An open relay on a mains board needs a lid that keeps dirt out, parts coil from contacts and limits the armature. Heights are above the board; x runs along the relay, with the contact blades at 0.

- Relay base: 28.7 x 12.6 mm, centred at x = -8.15. Its floor is 2 mm thick, with its moulding gate at the coil's end. The contacts' seats keep the full width up to height 5. Its partition, across at x = -6 and lengthwise from there between the two poles, narrows by 0.5° a side from the floor up and ends at height 17.0, where a sliding pusher passes 0.2 mm beneath.
- Armature: hinged at x = -9.3; its top is at 25.2 when pulled in. Its free end, at x = -20.2, must stop after rising 5°. It must not jump off its hinge, where it lies between two ears of the yoke, 7.4 mm apart and reaching 25.6. Its tail hangs down on the contacts' side, out to x = -6.9 when pulled in.
- Fixed contacts reach height 23.1.
- Contacts should be visible after closing.
- The coil's heat and the arc's gas need a way out.
- Room: 30 mm high. V-0, 60 °C.
- It is never reopened. 100,000 a year.

Contacts that stay visible call for a clear plastic, and V-0 narrows it to a flame-retardant polycarbonate. The cover is one moulding with 1.2 mm walls, glued to the base.

The roof doubles as the armature's stop. Its free end lies 10.9 mm from the hinge and rises 10.9 x sin 5° = 0.95 mm, so the roof's underside is at 25.2 + 0.95 = 26.15. A short rib over the hinge comes down to 25.45, which leaves the armature 0.25 mm and keeps it in place. The rib is 6.2 mm wide, so it passes the yoke's ears with 0.6 mm on each side.

Two walls hang from the roof, one across and one between the poles. They end at 17.0 on the base's partition and so close the top of the pusher's guide. They are 1.4 mm thick at the roof and taper to about 1.2, so that they leave the mould. The one across clears the armature's tail by 0.2 mm.

At the rim the inside is 0.15 mm larger than the base in length and width. It narrows by 0.5° a side toward the roof, which leaves 0.07 mm in width at the top of the contacts' seats and 0.12 mm at the top of the partition. A vent 2.6 mm wide opens at the coil's end. It reaches height 2.75, so 0.75 mm of it is open above the base's floor. The arc's gas gets there through the 0.2 mm over the pusher. The top is at 27.35 mm.

The part in build123d (millimetres):

```python
"""Relay cover. Its walls stand on the base's; a rib keeps the armature on its hinge, and the roof stops its return"""

from math import radians, sin
from build123d import *

DRAFT, SHUT_OFF = 0.5, 3
PLAY = 0.15
RELAY_X = -8.15
RELAY_L = 28.7
RELAY_W = 12.6
RELAY_WALL = 1.2
VENT = 2.6
PARTITION_X = -6
PARTITION_ROOT = 1.4
CORE_X = -16.2
CORE_D = 4
POLE_HEIGHT = 24
IRON_T = 1.2
HINGE_X = -9.3
HINGE_W = 7.2
ARMATURE_SWING = 5
PUSHER_T = 1.2
PUSHER_HEIGHT = 16.2
PARTITION_H = PUSHER_HEIGHT + PUSHER_T / 2 + 0.2
RELAY_ROOF = POLE_HEIGHT + IRON_T + (HINGE_X - CORE_X + CORE_D) * sin(radians(ARMATURE_SWING))


def level(z):
    return Plane.XY.offset(z)


def extrude_drafted(amount, angle=DRAFT, mode=Mode.ADD):
    """Extrudes the last sketch along Z, with sides that lean in as they leave it."""
    prisms = extrude(amount=amount, mode=Mode.PRIVATE)
    start = prisms.faces().sort_by(Axis.Z)[0 if amount > 0 else -1]
    neutral = Plane(start.center(), z_dir=(0, 0, amount))
    add([prism.draft(prism.faces().sort_by(Axis.Z)[1:-1], neutral, angle) for prism in prisms.solids()], mode=mode)


with BuildPart() as cover:
    with BuildSketch(level(PLAY)), Locations((RELAY_X, 0)):
        RectangleRounded(RELAY_L + PLAY + 2 * RELAY_WALL, RELAY_W + PLAY + 2 * RELAY_WALL, 1)
    extrude_drafted(RELAY_ROOF + RELAY_WALL - PLAY)
    with BuildSketch(level(PLAY)), Locations((RELAY_X, 0)):
        Rectangle(RELAY_L + PLAY, RELAY_W + PLAY)
    extrude_drafted(RELAY_ROOF - PLAY, mode=Mode.SUBTRACT)
    # The vent also clears the base's gate
    with BuildSketch(level(PLAY)), Locations((RELAY_X - RELAY_L / 2, 0)):
        Rectangle(2 * VENT, VENT)
    extrude_drafted(VENT, SHUT_OFF, mode=Mode.SUBTRACT)
    with BuildSketch(level(RELAY_ROOF)), Locations((HINGE_X + 0.3, 0)):
        Rectangle(RELAY_WALL, HINGE_W - 1)
    extrude_drafted(POLE_HEIGHT + IRON_T + 0.25 - RELAY_ROOF)
    with BuildSketch(level(RELAY_ROOF)), Locations((PARTITION_X, 0)):
        Rectangle(PARTITION_ROOT, RELAY_W + RELAY_WALL)
        Rectangle(RELAY_X + (RELAY_L + RELAY_WALL) / 2 - PARTITION_X, PARTITION_ROOT, align=(Align.MIN, Align.CENTER))
    extrude_drafted(PARTITION_H - RELAY_ROOF)

result = cover.part
```
